Lower body half of a small outdoor marking robot. Datum: ground under mid-axle; x right, y forward, z up, mm.
- Outline: 306 wide, but up to 318 round the axle, where the tyres start at x ±162.5; y −22 to 342, belly above z 50. Rear recess for a paint can: 150 narrowing to 104 wide, 55 deep.
- Cover: foot at z 93.5, M3 threads at (±42, 42), (±137, 38), (±139, 140), (±108, 265), (±52, 328); their spacing may differ by 1. Along the flanks, y 22 to 95, its skirt hangs outside the seam down to z 85.5.
- Chassis: underside z 69, M4 screws at (±135, 60), (±120, 150), 6.6 hole at (0, 66), sides at x ±149 from y −16 to 90, joined to it by bends of radius 6 only from y 50 on. M3 nuts and studs under it at (±106, 58) and (±106, 152) reach down to z 66.
- Axle at y 0, z 92.5: 34 mm bearing housings pass the flanks; 34.5 mm motors, centred at y 6.8, z 94.1, lie at x ±91 to ±122 and need backing against knocks.
- Castor at (0, 265): plate top z 97, M5 on 48 × 48, swings within radius 63, 60 N.
- Spray unit: M4 from below at (90, 76, 59), 100 N rearward.
- M12 vent, two 40 × 15 aerials.
- Rain and wheel spray; 60 a year, no money for moulds.

With no mould allowed and this many seats, I sinter the tub in PA12 as one piece, with 4 mm walls and 3 mm ribs.

The castor's plate sits far above the belly, so it gets a round well, 130 mm inside, with a 4 mm roof. Ribs tie the well to the walls.

Cover and tub won't match exactly, so the M3 screws pass 4.2 mm holes and float 0.6 every way. Their bosses stand 2 mm above the rim at z 91.5: the cover lands on them, and a sponge strip in the gap can't be crushed. Inside the strip a lip 6 mm high sheds water; along the flanks, where the chassis leaves it no room up to y 93, the cover's skirt does. Each screw has a pocket for an O-ring, and 2.5 mm weep holes drain the lowest points.

The chassis centres on a 6 mm pin. Beside it the flanks are thinned above z 74, which leaves 1.5 mm a side. But the chassis's bends run up to z 75, and just below z 74 they would clear the full wall by only 0.1 mm, less than sintering can hold. So between y 48 and 93 the flanks are thinned from z 70 up, and the bends have 1.5 mm too. A saddle stands 0.5 mm below each motor and takes the twist when a wheel is knocked upward. Two fins carry the aerials.

The part in CadQuery (millimetres):

```python
"""Tub."""

import math
import cadquery as cq

TYRE_D = 185
AXLE_Z = TYRE_D / 2
WHEEL_TURN = 32
MOTOR_X = 146  # the gearbox's face
MOTOR_OFFSET = 7
MOTOR_L = 70
GEARBOX_L = 24
MOTOR_CAN, SADDLE_X = 34.5, 97  # the motor's own diameter, and where the tub backs it
SEAL_HOLE = 38
SLEEVE_D, SLEEVE_X = 43, 159  # the halves of this sleeve on tub and cover close on a sponge strip round the bearing housing
HOUSING_L = 27.6
CASTOR_Y = 265
CASTOR_H = 97
CASTOR_HOLES = 48
WELL_R, WELL_ROOF = 65, 4  # the castor's well
SIDE, REAR, NOSE, CORNER_R = 153, -22, 342, 5
RECESS_MOUTH, RECESS_HALF, RECESS_Y = 75, 52, 33
COVER_WALL, TUB_WALL, RIB = 2.5, 4, 3
SEAM_GAP = 2
TUB_TOP, COVER_FOOT = AXLE_Z - SEAM_GAP / 2, AXLE_Z + SEAM_GAP / 2
LIP_H = 6
LIP_T = 2
LIP_PLAY = 0.5
DRAIN_AT, DRAIN_D, LIMBER_Z = (93, 230), 2.5, 62  # weep holes at the tub's lowest points, and the top of the ribs' notches
SKIN = [
    (-30, (150, 71), (156, 77), (156, 102), (156, 135), (156, 167), (143, 171), (56, 171), (45, 171)),
    (0, (150, 68), (156, 74), (156, 102), (156, 135), (156, 167), (139, 174), (55, 175), (45, 175)),
    (35, (150, 64), (156, 70), (156, 102), (156, 135), (156, 166), (134, 178), (53, 179), (45, 179)),
    (85, (149, 61), (155, 67), (155, 102), (155, 135), (154, 168), (130, 184), (51, 188), (45, 190)),
    (145, (145, 54), (151, 60), (152, 102), (151, 137), (148, 174), (128, 190), (58, 194), (44, 203)),
    (205, (137, 52), (144, 58), (146, 102), (143, 140), (138, 175), (118, 191), (65, 195), (42, 214)),
    (255, (117, 52), (125, 58), (137, 102), (134, 143), (127, 175), (106, 191), (61, 196), (40, 217)),
    (295, (96, 55), (104, 61), (122, 104), (124, 145), (117, 175), (93, 191), (55, 195), (39, 214)),
    (324, (74, 63), (82, 69), (100, 106), (109, 145), (103, 173), (83, 188), (50, 190), (38, 201)),
    (346, (50, 76), (57, 82), (70, 108), (80, 143), (76, 164), (62, 174), (45, 176), (35, 182)),
]
SEAM_PAIRS = ((42, 42, (0, -1)), (137, 38, (1, 0)), (139, 140, (1, 0)), (108, 265, (1, 0)), (52, 328, (0, 1)))  # x, y and the way to the wall
SEAM_SCREWS = [(s * x, y) for x, y, _ in SEAM_PAIRS for s in (-1, 1)]
SEAM_BOSS, SEAM_SEAT = 12, 88
SEAM_HOLE, SEAM_COUNTERBORE = 4.2, 8.5  # each screw floats 0.6 every way, as tub and cover shrink by up to 1 differently
SEAM_WASHER = (7, 0.5)
SCREW_SEAL_POCKET = 8.6
SCREW_SEAL_DEPTH = 1.6
VENT_AT = (48, CASTOR_Y, CASTOR_H)
FIN_Y = 205
FIN_Z = CASTOR_H + 12
ANTENNA_Z = 322
POD_Z = (34, 59)
POD_SCREW = (90, 76)
CHASSIS_Z = 69
CHASSIS_T = 3
CHASSIS_Y = (50, 160)
CHASSIS_HALF = 128
UPRIGHT_Y = 90
CHASSIS_SCREWS = [(s * x, y) for x, y in ((135, 60), (120, 150)) for s in (-1, 1)]
CHASSIS_PIN, CHASSIS_PIN_D = (0, 66), 6  # centres the chassis in the tub
PILLARS, PILLAR_H = [(s * 106, y) for y in (58, 152) for s in (-1, 1)], 30
CHASSIS_TOP = CHASSIS_Z + CHASSIS_T
TRAY_Z = CHASSIS_TOP + PILLAR_H
Y = cq.Vector(0, 1, 0)


def corners(centre, pitch):
    return [(centre[0] + i * pitch[0] / 2, centre[1] + j * pitch[1] / 2) for j in (-1, 1) for i in (-1, 1)]


def block(x0, x1, y0, y1, z0, z1):
    return cq.Workplane("XY", origin=(x0, y0, z0)).box(x1 - x0, y1 - y0, z1 - z0, centered=False)


def barrels(points, d, z0, z1):
    """Upright cylinders at the points."""
    return cq.Workplane("XY", origin=(0, 0, z0)).pushPoints(points).circle(d / 2).extrude(z1 - z0)


def axle_barrels(d, z0, z1, centre=(0, 0)):
    """A cylinder along the axle on each side, measured outwards from the gearbox's face."""
    right = cq.Workplane("YZ", origin=(MOTOR_X + z0, 0, AXLE_Z)).moveTo(*centre).circle(d / 2).extrude(z1 - z0)
    return right.mirror("YZ", union=True)


SEAM_BOSSES = [cq.Plane((s * x, y, 0), (s * u, v, 0), (0, 0, 1)) for x, y, (u, v) in SEAM_PAIRS for s in (-1, 1)]  # x points to the nearest wall
CASTOR_SCREWS = corners((0, CASTOR_Y), (CASTOR_HOLES, CASTOR_HOLES))


def skin_section(k, wall):
    """Section k of the skin, moved in by the wall, square to the surface."""
    ring = lambda row: [cq.Vector(x, 0, z) for x, z in row[1:]] + [cq.Vector(-x, 0, z) for x, z in row[:0:-1]]
    before, after, points, moved = SKIN[max(k - 1, 0)], SKIN[min(k + 1, len(SKIN) - 1)], ring(SKIN[k]), []
    for i, point in enumerate(points):
        first, second = (Y.cross(b - a).normalized() for a, b in ((points[i - 1], point), (point, points[(i + 1) % len(points)])))
        out = (first + second).normalized()
        slope = out.dot(ring(after)[i] - ring(before)[i]) / (after[0] - before[0])
        moved.append(point - out * (wall * math.hypot(1, slope) / out.dot(first)) + Y * SKIN[k][0])
    return cq.Wire.makePolygon(moved, close=True)


def hull(wall=0):
    """The body's outer form, or the room inside a wall."""
    half = [(RECESS_HALF, RECESS_Y), (RECESS_MOUTH, REAR), (SIDE, REAR), (SIDE, NOSE)]
    body = cq.Solid.makeLoft([skin_section(k, wall) for k in range(len(SKIN))])
    plan = cq.Face.makeFromWires(cq.Wire.makePolygon(half + [(-x, y) for x, y in half[::-1]], close=True))
    outline = plan.fillet2D(CORNER_R, [v for v in plan.Vertices() if v.Y < NOSE - 1]).outerWire()
    if wall:
        outline = outline.offset2D(-wall)[0]
    return cq.Workplane(obj=body).intersect(cq.Workplane(obj=outline).toPending().extrude(ANTENNA_Z))


def seam_prism(wall):
    """The hull's outline at the seam, drawn out to the lip's height."""
    plane = cq.Face.makePlane(3 * NOSE, 3 * NOSE, (0, 0, TUB_TOP), (0, 0, 1))
    outline = hull(wall).val().intersect(plane).Faces()[0].moved(cq.Location((0, 0, -TUB_WALL)))
    return cq.Workplane(obj=cq.Solid.extrudeLinear(outline, cq.Vector(0, 0, LIP_H + TUB_WALL)))


skin, room = hull(), hull(TUB_WALL)
sleeves = axle_barrels(SLEEVE_D, SIDE - COVER_WALL - MOTOR_X, SLEEVE_X - MOTOR_X)
(fin_x, fin_y), (first_rib, second_rib) = DRAIN_AT, (y for _, y, _ in SEAM_PAIRS[2:4])

# tie the front bosses and the castor's well to the walls; notches let water through
ribs = block(-SIDE, SIDE, first_rib - RIB / 2, first_rib + RIB / 2, 0, SEAM_SEAT - 6).union(
    block(-SIDE, SIDE, second_rib - RIB / 2, second_rib + RIB / 2, 0, SEAM_SEAT - 6)
)
for s in (-1, 1):
    ribs = (
        ribs.union(block(s * 40 - RIB / 2, s * 40 + RIB / 2, first_rib, CASTOR_Y, 0, SEAM_SEAT - 6))
        .union(block(s * fin_x - RIB / 2, s * fin_x + RIB / 2, FIN_Y, second_rib, 0, COVER_FOOT))
        .cut(barrels([(s * 70, first_rib), (s * 40, 180), (s * 80, second_rib), (s * fin_x, fin_y)], 8, 0, LIMBER_Z))
    )
ribs = ribs.cut(block(-CHASSIS_HALF - 2, CHASSIS_HALF + 2, CHASSIS_Y[0], CHASSIS_Y[1] + 4, CHASSIS_Z - 3, TRAY_Z))

inside = (
    room.cut(ribs)
    .cut(barrels(SEAM_SCREWS, SEAM_BOSS, 0, COVER_FOOT))
    .cut(barrels([*CHASSIS_SCREWS, CHASSIS_PIN], 14, 0, CHASSIS_Z))
    .cut(barrels([POD_SCREW], 12, 0, CHASSIS_Z - 1))
)
for x in (-SADDLE_X, SADDLE_X):  # a saddle under each motor takes the twist of a knock on its wheel
    inside = inside.cut(block(x - RIB, x + RIB, REAR, RECESS_Y, 0, SEAM_SEAT))
inside = inside.cut(barrels([(0, CASTOR_Y)], 2 * WELL_R + 2 * RIB, 0, CASTOR_H))

# stands inside the cover and sheds water
lip = seam_prism(COVER_WALL + LIP_PLAY).cut(seam_prism(COVER_WALL + LIP_PLAY + LIP_T))
for x in (-SIDE, SIDE):
    lip = lip.cut(block(x - 10, x + 10, REAR, UPRIGHT_Y + 3, 0, TRAY_Z))
for boss in SEAM_BOSSES:
    lip = lip.cut(cq.Workplane(boss).workplane(offset=TUB_TOP).center(-7, 0).box(42, 14, TRAY_Z - TUB_TOP, centered=(False, True, False)))

tub = (
    skin.cut(inside)
    .union(sleeves)
    .cut(block(-2 * SIDE, 2 * SIDE, 2 * REAR, 2 * NOSE, TUB_TOP, ANTENNA_Z))
    .union(lip)
)
for s in (-1, 1):
    # the flanks are thinned, so that the chassis's uprights pass with 1.5 to spare
    flank = s * (SIDE - COVER_WALL - 2)
    tub = tub.cut(block(flank - 2, flank + 2, REAR + TUB_WALL, UPRIGHT_Y + 3, CHASSIS_Z + 5, TRAY_Z))
    # beside the chassis's bends the thinning starts lower
    tub = tub.cut(block(flank - 2, flank + 2, CHASSIS_Y[0] - 2, UPRIGHT_Y + 3, CHASSIS_Z + 1, CHASSIS_Z + 5))
    tub = tub.union(block(s * fin_x - RIB / 2, s * fin_x + RIB / 2, FIN_Y, 2 * fin_y - FIN_Y, TUB_TOP, FIN_Z))
    tub = tub.cut(barrels([(s * fin_x, fin_y)], DRAIN_D, 0, LIMBER_Z))

pin = (
    cq.Workplane("XZ", origin=(*CHASSIS_PIN, CHASSIS_TOP))
    .polyline([(0, -CHASSIS_T), (CHASSIS_PIN_D / 2, -CHASSIS_T), (CHASSIS_PIN_D / 2, 0), (1, 4), (0, 4)])
    .close()
    .revolve(360, (0, 0), (0, 1))
)
tub = tub.union(pin)

# the cover's bosses land on these and limit the seal's squeeze
tub = (
    tub.union(barrels(SEAM_SCREWS, SEAM_BOSS, TUB_TOP, COVER_FOOT))
    .cut(barrels(SEAM_SCREWS, SCREW_SEAL_POCKET, COVER_FOOT - SCREW_SEAL_DEPTH, COVER_FOOT))
    .cut(barrels(SEAM_SCREWS, SEAM_HOLE, 0, COVER_FOOT))
    .cut(barrels(SEAM_SCREWS, SEAM_COUNTERBORE, 0, SEAM_SEAT + SEAM_WASHER[1]))
)

tub = tub.union(barrels([(0, CASTOR_Y)], 2 * WELL_R + 2 * RIB, TUB_TOP, CASTOR_H + WELL_ROOF))
tub = tub.cut(barrels([(0, CASTOR_Y)], 2 * WELL_R, 0, CASTOR_H))
for turn in (45, -45):
    beam = block(-WELL_R, WELL_R, -RIB, RIB, CASTOR_H, CASTOR_H + 11)
    tub = tub.union(beam.rotate((0, 0, 0), (0, 0, 1), turn).translate((0, CASTOR_Y, 0)))
tub = (
    tub.union(barrels(CASTOR_SCREWS, 13, CASTOR_H, CASTOR_H + 12))
    .cut(barrels(CASTOR_SCREWS, 6, CASTOR_H, CASTOR_H + 10))
    .cut(barrels([VENT_AT], 12.3, 0, WELL_ROOF))
)

# a pad under the belly keeps each insert's hole blind
tub = tub.union(barrels(CHASSIS_SCREWS, 14, CHASSIS_Z - 10, CHASSIS_Z - 5))
tub = tub.cut(barrels(CHASSIS_SCREWS, 5, CHASSIS_Z - 7, CHASSIS_Z))
# room for the pillars' nuts
tub = tub.cut(barrels(PILLARS, 9, CHASSIS_Z - 3.5, CHASSIS_Z))
tub = tub.union(barrels([POD_SCREW], 12, POD_Z[1], CHASSIS_Z - 5))
tub = tub.cut(barrels([POD_SCREW], 5, POD_Z[1], POD_Z[1] + 7))

motor_turn = math.radians(45 - WHEEL_TURN)
motor_centre = (MOTOR_OFFSET * math.cos(motor_turn), MOTOR_OFFSET * math.sin(motor_turn))
tub = tub.cut(axle_barrels(SEAL_HOLE, CHASSIS_T, HOUSING_L))
tub = tub.cut(axle_barrels(MOTOR_CAN + 1, -MOTOR_L - 1, -GEARBOX_L, motor_centre))

result = tub
```
